Air at 3 to 8 bar must push back a small spring-loaded wedge. Design the piston between them.

Take the shoulder at the inner end of the cylinder as datum. The bore is 15 mm and parallel up to 17 mm out. With air on, the piston rests on the shoulder. Without air, the spring drives it outward by 3 mm in normal touch, and by up to 13.5 mm as the brake wears. There it may reach 23.5 mm, into a 13 mm recess in the end cap. Air enters from the side near the cap and must always reach the piston's outer end.

The spring is 10.5 mm outside and lies round the wedge's shank. It presses on the wedge's head, 10.7 mm across and 1.2 mm thick, whose end stands 8.8 mm out at rest on the shoulder. The spring gives up to 50 N; at 3 bar little force is spare. An O-ring 12.5 × 1.5 mm seals. 400 per year.

The full bore is needed: at 3 bar, 15 mm gives 53 N against a spring of 45 to 50 N. A few newtons of seal drag can stop it just short of the shoulder at that pressure, which is to be tested. To keep the drag low, the groove's root is 12.4 mm and squeezes the 1.5 mm ring only to 1.3 mm.

At full wear the piston stands 13.5 mm out, and the parallel bore ends at 17 mm. The sealing land is therefore short, 4 mm, with the ring in its middle, so that the ring never leaves the parallel bore. Behind it a tail of 12.6 mm fits the cap's recess and leaves a ring of space for the air. Overall length is 10 mm.

The spring and the wedge's head lie inside, in a pocket 10.8 mm wide and 8.8 mm deep. The head is glued to its floor, and the spring keeps pressing it there. The thinnest wall, under the O-ring, is 0.8 mm.

Loads are small, so I turn it from 6061 aluminium.

The part in CadQuery (millimetres):

```python
"""Clamp piston."""

import cadquery as cq

EDGE = 0.3
CORD_GROOVE = 2
SLIDING_CORD_DEPTH = 1.3  # a ring that slides is squeezed less
CLAMP_BORE = 15
CLAMP_PISTON_L = 10
CLAMP_LAND = 4
CLAMP_TAIL_D = 12.6
SPRING_POCKET_D = 10.8
SPRING_POCKET = 8.8


def groove(d, root, z, width):
    """Four points of a rising outline: a groove that begins at z."""
    return [(d, z), (root, z), (root, z + width), (d, z + width)]


def solid_section(outline):
    points = [(0, outline[0][1]), *outline, (0, outline[-1][1])]
    return cq.Workplane("XZ").polyline([(d / 2, z) for d, z in points]).close()


CLAMP_PISTON_D, CLAMP_PISTON_ROOT = CLAMP_BORE - 0.1, CLAMP_BORE - 2 * SLIDING_CORD_DEPTH
CLAMP_PISTON_OUTLINE = [(CLAMP_PISTON_D - 2 * EDGE, 0), (CLAMP_PISTON_D, EDGE), *groove(CLAMP_PISTON_D, CLAMP_PISTON_ROOT, (CLAMP_LAND - CORD_GROOVE) / 2, CORD_GROOVE), (CLAMP_PISTON_D, CLAMP_LAND),
                        (CLAMP_TAIL_D, CLAMP_LAND), (CLAMP_TAIL_D, CLAMP_PISTON_L - EDGE), (CLAMP_TAIL_D - 2 * EDGE, CLAMP_PISTON_L)]

spring_pocket = cq.Workplane("XY").circle(SPRING_POCKET_D / 2).extrude(SPRING_POCKET)

piston = solid_section(CLAMP_PISTON_OUTLINE).revolve(360, (0, 0, 0), (0, 1, 0)).cut(spring_pocket)

result = piston
```
